Four small air grippers side by side lift a row of capped sample vials out of a tray. Each needs two fingers, and both should be the same part, one turned round. Datum is the gripper's mounting face and the vial's axis.

Each finger is held by two M3 screws, 5 mm either side of the middle and 9 mm from the axis. The cap is 35 mm across and 26 mm tall; its top lies 62 mm below the face, and the tray's deck 32 mm below that. One finger is fixed, the other opens by 4 mm. The moving one is screwed to a slide 16 mm wide, which lies flush with the gripper's fixed face and, closed on a cap, reaches from 3 to 16 mm from the axis. The force is 17 N, 20 N at most, and a full vial weighs 45 g.

Neighbouring grippers and vials stand 41 mm apart along the row, and the next row's caps are 45 mm away in the direction of opening. The caps may be wet with milk. We need 48 a year.

A cap is held best by a surface of its own radius, so each finger is half of a round shell. PA12 sintered from powder gives that shape without a mould at 48 a year, and it doesn't mark the caps.

The shell is 39 mm across, which leaves 2 mm to the next gripper at 41 mm. It is cut 1.5 mm short of the middle, so that the two halves never meet before they grip. A 5 mm floor takes the M3 screws from inside. Were its outside flat all over, the moving finger would drag on the gripper's fixed face with no gap, and that would take force from the grip. So this side is sunk by 0.5 mm, all but a pad 15 mm wide and 12 mm long about the two screws. The pad ends 0.5 mm inside the slide's edges all round, so it touches the slide alone; the fixed finger stands on the same pad.

Below 56 mm the shell narrows to a claw 17.5 mm wide and 2 mm thick, bored to the cap's 17.5 mm radius. It ends at 78 mm: 16 mm down the cap and 16 mm above the tray. The last 3 mm flare by 0.8 mm to find the cap.

At 20 N the claw's root sees about 20 x 12.5 = 250 N mm, or 21 MPa taken as a flat strip, about half of what PA12 bears.

The model, in build123d:

```python
"""Finger. z = 0 is the gripper's mounting face, and z points down at the vial, along its axis."""

from build123d import *

VIAL_CAP = (35, 26)
FINGER_D = 39
FINGER_H = 56
CLAW_H = 22
METRIC = {2.5: (0.45, 2.9, 4.5, 2), 3: (0.5, 3.4, 5.5, 2.5), 4: (0.7, 4.5, 7, 3), 5: (0.8, 5.5, 8.5, 4), 6: (1, 6.6, 10, 5),
          8: (1.25, 9, 13, 6), 10: (1.5, 11, 16, 8), 12: (1, 13, 18, 10), 16: (2, 17.5, 24, 14)}
UP, DOWN = (Align.CENTER, Align.CENTER, Align.MIN), (Align.CENTER, Align.CENTER, Align.MAX)
X = Vector(1, 0, 0)
Y = Vector(0, 1, 0)


def above(z):
    return Plane.XY.offset(z)


def bore(face, d, depth, at=((0, 0),), lead=0):
    """Holes into a face, with a lead-in chamfer if asked."""
    with Locations(face), Locations(*at):
        Cylinder(d / 2, depth, align=DOWN, mode=Mode.SUBTRACT)
        if lead:
            Cone(d / 2, d / 2 + lead, lead, align=DOWN, mode=Mode.SUBTRACT)


def clear(face, m, depth, at):
    bore(face, METRIC[m][1], depth, at)


def face_off(face):
    split(bisect_by=face, keep=Keep.BOTTOM)


def spun(profile, at=Plane.XY, mode=Mode.ADD):
    """Revolves (radius, height) points about the plane's normal."""
    with BuildSketch(Plane(at.origin, at.x_dir, -at.y_dir), mode=Mode.PRIVATE) as half:
        Polygon(*profile, align=None)
    revolve(half.sketch, Axis(at.origin, at.z_dir), mode=mode)


FINGER_SCREWS = [(-5, 9), (5, 9)]
PAD, PAD_Y, SINK = (15, 12), 9.5, 0.5  # the pad lies within the slide, which reaches from 3 to 16

r, grip = FINGER_D / 2, VIAL_CAP[0] / 2
with BuildPart() as finger:
    spun([(0, 0), (r, 0), (r, FINGER_H + CLAW_H), (grip + 0.8, FINGER_H + CLAW_H), (grip, FINGER_H + CLAW_H - 3), (grip, FINGER_H),
          (14, FINGER_H - 4), (14, 5), (0, 5)])
    face_off(Plane((0, 1.5, 0), X, -Y))
    with Locations((r, 0, FINGER_H), (-r, 0, FINGER_H)):
        Box(r + 2, 2 * r, CLAW_H, align=UP, mode=Mode.SUBTRACT)
    clear(above(5), 3, 5, FINGER_SCREWS)
    with BuildSketch():  # all but the pad is sunk, clear of the gripper's fixed face
        Circle(r + 1)
        with Locations((0, PAD_Y)):
            Rectangle(*PAD, mode=Mode.SUBTRACT)
    extrude(amount=SINK, mode=Mode.SUBTRACT)

result = finger.part
```
